Design the pin on which a front wheel's knuckle steers. A robot has two; we build 60 robots a year.

The pin stands upright in a fork welded to the axle. The fork's two ears are 8 mm thick with 80 mm between them, and will be reamed to suit your pin. Between them turns the knuckle, 79 mm high over its two flanged bronze bushes, which have a 20 mm bore and are centred 29.5 mm above and below the middle. It swings 28 degrees one way and 20 the other.

In a bump the wheel pushes up with 2,000 N, 67 mm outboard of the pin. Braking adds 600 N at the ground, 205 mm below the middle. The pin must not turn in the fork or work loose, and must come out with hand tools. Expect mud and water.

The two loads tilt the knuckle with 134 and 123 Nm, together 182 Nm. Over the 88 mm between the ears' middles that is 2,070 N, and the direct brake force adds 300. The nearest bush's middle is 14.5 mm from the ear's, so the pin bends with 34 Nm. At 20 mm diameter that is 44 MPa.

I turn it from C45, quenched and tempered to a yield point of 430 MPa. The length in the bushes is induction-hardened to 56 HRC and ground, because grit gets in.

The pin is clamped to the lower ear only; clamping both would pull the fork together onto the knuckle. It steps down from 20 to 13 there, and the shoulder rests on the ear's inner face. A plain shank fills the ear, and an M12 thread below takes a lock nut over a thick washer, 13 x 30 x 6. The washer must not be left out: the nut would jam on the shank 1 mm short of the ear, and clamp nothing. At 50 Nm the nut pulls about 21 kN, and the shoulder's 160 mm2 bear 130 MPa. The relief above the thread, 9.6 mm across, is the most loaded section, at 290 MPa from the pull alone. While the nut is tightened, about 25 Nm also twist it with 144 MPa, which makes 380 together. Normalised C45 would yield at about 300, hence the tempered steel.

Two flats, 17 across, stand above the upper ear for a spanner.

The part in FreeCAD (millimetres):

```python
"""Kingpin."""

import FreeCAD as App
import Part
from FreeCAD import Vector

YOKE_T = 8
YOKE_GAP = 80
KINGPIN_D = 20
KINGPIN_SHANK = 13
KINGPIN_FLATS = (17, 8)
FREE = 0.02
Z = Vector(0, 0, 1)


def spin(profile):
    """Revolves a profile (r, z) about z."""
    points = [Vector(0, r, z) for r, z in profile]
    return Part.Face(Part.makePolygon(points + points[:1])).revolve(Vector(0, 0, 0), Z, 360)


def block(xs, ys, zs):
    """A box between limits."""
    return Part.makeBox(xs[1] - xs[0], ys[1] - ys[0], zs[1] - zs[0], Vector(xs[0], ys[0], zs[0]))


def both(half):
    return -half, half


YOKE_HALF = YOKE_GAP / 2 + YOKE_T
KINGPIN_TOP, KINGPIN_NECK, KINGPIN_END = YOKE_HALF + 2 + KINGPIN_FLATS[1], -YOKE_HALF - 1, -YOKE_HALF - 24
KINGPIN_R = KINGPIN_D / 2 - FREE
EDGE = 0.3  # lead-in chamfer at both ends of the thick shank
KINGPIN = [(0, KINGPIN_END), (4.8, KINGPIN_END), (6, KINGPIN_END + 1.2), (6, KINGPIN_NECK - 4.2), (4.8, KINGPIN_NECK - 3), (4.8, KINGPIN_NECK), (6, KINGPIN_NECK), (KINGPIN_SHANK / 2 - FREE, KINGPIN_NECK + 0.8),
           (KINGPIN_SHANK / 2 - FREE, -YOKE_GAP / 2), (KINGPIN_R - EDGE, -YOKE_GAP / 2), (KINGPIN_R, -YOKE_GAP / 2 + EDGE),
           (KINGPIN_R, KINGPIN_TOP - EDGE), (KINGPIN_R - EDGE, KINGPIN_TOP), (0, KINGPIN_TOP)]


def make_kingpin():
    """A spanner on its flats holds it against the lock nut. At the nut's 50 Nm its shoulder of 160 mm2 bears on the yoke with 130 MPa; a plain shank fills each ear."""
    across, high = KINGPIN_FLATS
    p = spin(KINGPIN)
    for side in (-1, 1):
        p = p.cut(block(both(10), sorted((side * across / 2, side * 10)), (KINGPIN_TOP - high, KINGPIN_TOP)))
    return p


result = make_kingpin()
Part.show(result)
```
